Someone who pulls a locked freezer door with 250 N loads the catch on the cabinet's front with 216 N, and this part must anchor the catch's two screws behind the 0.8 mm steel front flange. The screws are M6 × 10, one 44 mm above the other and 12.5 mm in from the cabinet's outer side; the catch is 2 mm thick and 66 mm high, its foot reaches from 4.5 to 26.5 mm in, and the lock's cam pulls forward at 25.5 mm. Behind the flange the side wall's sheet takes up the first 0.8 mm, and a heater wire runs 31 mm in. Foam encloses the part for the freezer's life. Yearly need: 2,000.

The cam pulls beside the screws, not over them, so the catch pries on its outer edge. The screws together hold 216 × (25.5 − 4.5) / (12.5 − 4.5) = 567 N, or 284 N each. The 0.8 mm flange is thinner than one M6 pitch and can't take a thread.

I put a 6 mm plate of S235 behind it, which gives one diameter of thread. The 10 mm screws reach through it, after 2.8 mm of catch and flange.

The plate is 66 mm high, as the catch is, so the flange is clamped over the catch's whole height. At 18 mm wide it reaches from 3.5 to 21.5 mm in. That clears the bend at the cabinet's corner and leaves 9.5 mm to the heater wire.

Laser cutting gives the outline; the holes are drilled and tapped. Zinc plating keeps rust out of the threads.

The model, in OpenSCAD:

```openscad
// Catch plate.
// x = 0 is the middle of the cabinet's width, and its outer side is x = -355.5.
// y points up from midway between the screws; the face at z = 6 lies against the flange.

$fn = 96;

eps = 0.01;

catch_h = 66;
catch_w = 18;
catch_x = -343;
catch_screws = [for (y = [-22, 22]) [catch_x, y]];
thread = 6;
corner_r = 3;

module rounded_rectangle(size, radius) {
    offset(r = radius)
        square([size[0] - 2 * radius, size[1] - 2 * radius], center = true);
}

// as thick as its thread's diameter, and foamed in
module tapped_plate(size, centre, d, holes) {
    difference() {
        translate(centre)
            linear_extrude(d)
                rounded_rectangle(size, corner_r);
        for (p = holes)
            translate([p[0], p[1], -eps])
                cylinder(d = d, h = d + 2 * eps);
    }
}

tapped_plate([catch_w, catch_h], [catch_x, 0, 0], thread, catch_screws);
```
